This panel closes, from inside, an opening in the left wall of a toy pistol. x runs forward, y up, z out from the seam. The wall's inner face is at z 14.

The opening's corners are (106.1, -31.3), (119.7, -52), (163.3, -52), (171.5, -60.4), (196.7, -60.4) and (202.5, -63.4); it then runs out through the nose and returns along y -41.6 to (159.4, -41.6) and (150.5, -31.3). At the nose the gap reaches down to the seam. Shut it there too, along a line through (214.7, -41.8) that leans 8° forward, round a 16 mm tube at y -59.8 and a 7.8 mm wide web above it, both centred on the seam.

Three pins, 2 mm across and long, stand inward from the wall at (112, -28.9), (150, -54.7) and (199, -39.3). A light strip, 75.7x5.6 mm with round ends, shows at (165.5, -46.7). Indoor use; 60,000 a year.

The panel is a plate lying flat against the inside of the wall, in ABS, which takes solvent cement and is moulded in its final colour. At 1.6 mm thick it lets the 2 mm pins pass right through.

It overlaps the opening by about 5 mm along the rear part's top and bottom, which gives the cement its area. Along the sloping rear edge the overlap is only 1.2 mm. Three 2.5 mm holes drop over the pins and place the panel while the cement sets.

To close the nose, the front edge turns inward as a wall down to the seam. That wall is cut out for tube and web with 0.15 mm of clearance. The cut-outs open at the seam, so the whole piece still leaves a plain two-part mould, with 3° of draft. The slot for the light strip is 76 x 5.9 mm, which leaves the strip 0.15 mm all round. A shallow step, a groove and two dimples decorate the face.

The model, in FreeCAD:

```python
"""Left panel. It is drawn with z out from the seam, as in the brief, then mirrored: the finished panel lies at negative z, its face at z = -14."""

import math
import FreeCAD as App
import Part
from FreeCAD import Vector

DRAFT = 3  # outer walls, and wherever steel shuts on steel
GAP = 0.15  # between mouldings that lie in one another
WALL = 2
SIDE = 16
CEILING = SIDE - WALL
MARK = 0.7
PANEL = ((104.6, -26.6, 1), (104.6, -31.2, 1), (121.4, -57, 1), (161, -57, 1), (167, -63.2, 1), (211.7, -63.2, 0), (214.7, -41.8, 0),
         (208.5, -41.8, 0), (208.5, -37, 1), (162, -37, 1), (153, -26.6, 1))
PANEL_THICK = 1.6
PANEL_PINS, PANEL_PIN_D = ((112, -28.9), (150, -54.7), (199, -39.3)), 2
PANEL_STEP = ((108, -32), (113.4, -40.3), (157.4, -40.3), (150.1, -32))
PANEL_SEAM = ((207.7, -41), (203.6, -64))
PANEL_DIMPLES = ((122.3, -46.7), (174.7, -54.4))
LONG_WINDOW_AT, LONG_WINDOW = (165.5, -46.7), (76, 5.9)
MUZZLE_X = 223.6
FRONT_AT = (214.3, -30)
MIDDLE_RING, LOWER_RING = (-29.8, 8.4, 221.2), (-59.8, 8, 218.5)  # y, radius, face
WEB_HALF = 3.9


def lean(height, angle=DRAFT):
    return height * math.tan(math.radians(angle))


def contour(corners, inset=0.0, z=0.0):
    """A wire through corners (x, y, radius), each edge moved in by the inset."""
    sides = []
    for a, b in zip(corners, (*corners[1:], corners[0])):
        way = Vector(b[0] - a[0], b[1] - a[1], 0).normalize()
        sides.append((Vector(a[0], a[1], z) + Vector(-way.y, way.x, 0) * inset, way))
    bends = []
    for k, corner in enumerate(corners):
        (p, u), (q, v) = sides[k - 1], sides[k]
        tip = p + u * ((q - p).cross(v).z / u.cross(v).z)
        turn = math.atan2(u.cross(v).z, u.dot(v))
        if not corner[2]:
            bends.append((tip,))
            continue
        radius = max(corner[2] - math.copysign(1, turn) * inset, 0.3)
        reach = radius * math.tan(abs(turn) / 2)
        bends.append((tip - u * reach, tip + (v - u).normalize() * (radius / math.cos(turn / 2) - radius), tip + v * reach))
    edges = []
    for here, after in zip(bends, bends[1:] + bends[:1]):
        if len(here) == 3:
            edges.append(Part.Arc(*here).toShape())
        edges.append(Part.LineSegment(here[-1], after[0]).toShape())
    return Part.Wire(edges)


def prism(corners, z0, z1, draft=DRAFT, inset=0.0):
    """An outline drawn up from z0 to z1. It narrows by the draft; a negative draft widens it."""
    return Part.makeLoft([contour(corners, inset, z0), contour(corners, inset + lean(z1 - z0, draft), z1)], True, True)


def roller(y, radius, x0, x1):
    """A round along x."""
    return Part.makeCylinder(radius, x1 - x0, Vector(x0, y, 0), Vector(1, 0, 0))


def turned(*points):
    """A profile of (radius, z) points turned about z."""
    profile = [Vector(r, 0, z) for r, z in (*points, points[0])]
    return Part.Face(Part.makePolygon(profile)).revolve(Vector(0, 0, 0), Vector(0, 0, 1), 360)


def front_opening():
    """The way out for the tube and the web above it. The upper round, at y -29.8, passes clear of this panel."""
    x0, x1 = FRONT_AT[0] - 6.5, MUZZLE_X + 2
    middle, lower = [roller(y, radius + GAP, x0 + (4 if y == MIDDLE_RING[0] else 0), x1) for y, radius, _ in (MIDDLE_RING, LOWER_RING)]
    web = Part.makeBox(x1 - x0 - 4, MIDDLE_RING[0] - LOWER_RING[0], WEB_HALF + GAP + 1, Vector(x0 + 4, LOWER_RING[0], -1))
    return web.multiFuse([middle, lower]).removeSplitter()


def groove(points, z, width=0.8):
    """A shallow line sunk into the face at z."""
    start, end = [Vector(x, y, z - MARK / 2) for x, y in points]
    way = (end - start).normalize()
    across = Vector(-way.y, way.x, 0) * (width / 2)
    outline = Part.makePolygon([start + across, start - across, end - across, end + across, start + across])
    return Part.Face(outline).extrude(Vector(0, 0, MARK))


def slot(at, length, width, z, height):
    """A round-ended slot along x, centred on at."""
    x, y = at
    r = width / 2
    reach = length / 2 - r
    a, b = Vector(x - reach, y - r, z), Vector(x + reach, y - r, z)
    c, d = Vector(x + reach, y + r, z), Vector(x - reach, y + r, z)
    outline = Part.Wire([
        Part.LineSegment(a, b).toShape(),
        Part.Arc(b, Vector(x + reach + r, y, z), c).toShape(),
        Part.LineSegment(c, d).toShape(),
        Part.Arc(d, Vector(x - reach - r, y, z), a).toShape(),
    ])
    return Part.Face(outline).extrude(Vector(0, 0, height))


def dimple(at, z):
    """A mock rivet."""
    return turned((0.6, 0.2), (0.6, -0.1), (0.8, -0.4), (1.1, -0.4), (1.4, 0.2)).translated(Vector(*at, z))


def panel_room():
    (x0, y0, _), (x1, y1, _) = PANEL[5:7]
    run = (x1 - x0) / (y1 - y0)
    return prism(((80, y0 - 30, 0), (x0 - 30 * run, y0 - 30, 0), (x1 + 40 * run, y1 + 40, 0), (80, y1 + 40, 0)), 0, CEILING - PANEL_THICK, DRAFT,
                 PANEL_THICK - lean(CEILING))


panel = prism(PANEL, 0, CEILING, DRAFT, -lean(CEILING))
panel = panel.cut(panel_room()).cut(front_opening()).removeSplitter()

window = slot(LONG_WINDOW_AT, *LONG_WINDOW, CEILING - PANEL_THICK, PANEL_THICK)
pins = [Part.makeCylinder(PANEL_PIN_D / 2 + 0.25, PANEL_THICK, Vector(*at, CEILING - PANEL_THICK)) for at in PANEL_PINS]
panel = panel.cut([window, *pins]).removeSplitter()

step = prism([(*at, 0) for at in PANEL_STEP], CEILING - 0.5, CEILING + 0.1, -50)
panel = panel.cut([step, groove(PANEL_SEAM, CEILING), *(dimple(at, CEILING) for at in PANEL_DIMPLES)]).removeSplitter()

result = panel.mirror(Vector(0, 0, 0), Vector(0, 0, 1))
Part.show(result)
```
